- Gathers heat from eight module chips (2 W each) and a 7 W switch on a circuit board, passes it to a fin stack on top, and carries the card's fan cover.
- Datum: the switch's centre, on the board's front face; x runs away from the bracket.
- Underside 4.8 mm above the board. Soft pads push up on it with 56 N in all.
- Six bought press-in spacers, for 3.5 mm holes, at (±61, ±40.6), (−10, +18.8) and (+10, −18.8).
- Cover: inner side faces at y = ±46.87 at the screws' height, leaning in by 1° away from the board. M2 screws come through at x = −60.9, +4.8 and +75.1, 9.9 mm above the board, and reach 1.8 mm inside. On both sides, ribs that rest on this part end 13.0 mm above the board at x = −60.9 and +75.1, and two more flank x = −60.9, 8.3 mm apart.
- Fins: soft-soldered on, sides at y = ±44.4.
- Power socket pins from x = +72.1, y = +30.9 to +40.5, 7.7 mm tall.
- The 0.52 kg card is pulled out of its PCIe x16 slot, and lifted, by its cover.
- Yearly need: 10,000.

Heat has to spread sideways and the fins are soldered on, so the plate is copper, stamped in a progressive die. At 1.2 mm thick and 88 mm wide it carries 4 W over 20 mm for about 2 K.

It is 135 mm long and stops at x = +69.1, 3 mm short of the socket's pins. Six ears bend up along the sides to meet the cover's screws, with 0.06 mm of play at each wall beside the screws, and under 0.01 mm at the ears' tops, where the walls have leant in. The last screws lie beyond the plate's end, so the last two ears bend up on the plate and reach 11 mm along to them. They are the weakest point when the card is pulled out of its slot and lifted, and need a pull test that counts the slot's grip as well as the weight.

The sheet alone would hold three M2 threads. Drawn collars make the tapped length 2.0 mm, so the whole reach of the screw is used. The area under the fins stays flat for the solder.

The part in FreeCAD (millimetres):

```python
"""Sink base. y = 0 is the switch's centre; x = 0 lies 77.9 mm from it, toward the bracket; z = 0 is the plate's underside, 4.8 mm above the board."""

import math
import FreeCAD as App
import Part
from FreeCAD import Vector

MID_X, MID_Y = 77.9, 62
CORNER_HOLES = [(MID_X + dx, MID_Y + dy) for dx in (-61, 61) for dy in (-40.6, 40.6)]
SWITCH_HOLES = [(MID_X - 10, MID_Y + 18.8), (MID_X + 10, MID_Y - 18.8)]
SHROUD_W = 98
WALL = 2
DRAFT = 1
RIM_Z = 2.2
SIDE_SCREW_XS = (17, 82.7, 153)
SIDE_SCREW_Z = 9.9
WALL_Y = SHROUD_W / 2 - WALL - (SIDE_SCREW_Z - RIM_Z) * math.tan(math.radians(DRAFT))  # inner face, at the screws
EAR_PLAY = 0.06
BASE_Z, BASE_T, BASE_R, BASE_FROM, BASE_TO, BASE_W = 4.8, 1.2, 1, 12, 147, 88
EAR_W = 8
EAR_H = 6
EAR_COLLAR = 0.8
SPACER_HOLE = 3.5

ear_y = WALL_Y - EAR_PLAY  # outer face of the ears
root = ear_y - BASE_T - BASE_R
bend_top = BASE_T + BASE_R
xs = [*SIDE_SCREW_XS[:2], BASE_TO - EAR_W / 2 - 1]


def edges_across(shape):
    """The edges that run through the sheet's thickness, from face to face of an ear."""
    return [e for e in shape.Edges if abs(e.CenterOfMass.y - (ear_y - BASE_T / 2)) < 0.01]


# The sink's base plate, with the roots of its six ears
plate = Part.makeBox(BASE_TO - BASE_FROM, BASE_W, BASE_T, Vector(BASE_FROM, -BASE_W / 2, 0))
roots = [Part.makeBox(EAR_W, 2 * root, BASE_T, Vector(x - EAR_W / 2, -root, 0)) for x in xs]
spacer_holes = [
    Part.makeCylinder(SPACER_HOLE / 2, BASE_T, Vector(x, y - MID_Y, 0))
    for x, y in CORNER_HOLES + SWITCH_HOLES
]
plate = plate.multiFuse(roots).cut(spacer_holes)

# The ears of one side
ears = []
for x in xs[:2]:
    ear = Part.makeBox(EAR_W, BASE_T, EAR_H, Vector(x - EAR_W / 2, ear_y - BASE_T, bend_top))
    top = [e for e in edges_across(ear) if e.CenterOfMass.z > bend_top + EAR_H / 2]
    ears.append(ear.makeFillet(1, top))

# The last pair reaches on beyond the plate's end
reach = SIDE_SCREW_XS[2] + EAR_W / 2 - xs[2]
outline = [
    (-EAR_W / 2, 0),
    (-EAR_W / 2, EAR_H),
    (reach, EAR_H),
    (reach, 0.3),
    (EAR_W / 2, 0.3),
    (EAR_W / 2, 0),
    (-EAR_W / 2, 0),
]
wire = Part.makePolygon([Vector(xs[2] + x, ear_y, bend_top + z) for x, z in outline])
flag = Part.Face(wire).extrude(Vector(0, -BASE_T, 0))
corners = [
    e for e in edges_across(flag)
    if e.CenterOfMass.x > xs[2] + reach - 1 or e.CenterOfMass.z > bend_top + EAR_H / 2
]
ears.append(flag.makeFillet(1, corners))

for x in xs:
    section = Part.makePolygon([
        Vector(x - EAR_W / 2, root, 0),
        Vector(x + EAR_W / 2, root, 0),
        Vector(x + EAR_W / 2, root, BASE_T),
        Vector(x - EAR_W / 2, root, BASE_T),
        Vector(x - EAR_W / 2, root, 0),
    ])
    bend = Part.Face(section).revolve(Vector(x, root, bend_top), Vector(1, 0, 0), 90)
    ears.append(bend)

# drawn collars, tapped M2
screws = [Vector(x, ear_y, SIDE_SCREW_Z - BASE_Z) for x in SIDE_SCREW_XS]
inward = Vector(0, -1, 0)
collars = [Part.makeCylinder((2 + BASE_T) / 2, BASE_T + EAR_COLLAR, p, inward) for p in screws]
taps = [Part.makeCylinder(2 / 2, BASE_T + EAR_COLLAR, p, inward) for p in screws]
ears = ears[0].multiFuse(ears[1:] + collars).cut(taps)

other_ears = ears.mirror(Vector(0, 0, 0), Vector(0, 1, 0))
result = plate.multiFuse([ears, other_ears]).removeSplitter()
Part.show(result)
```
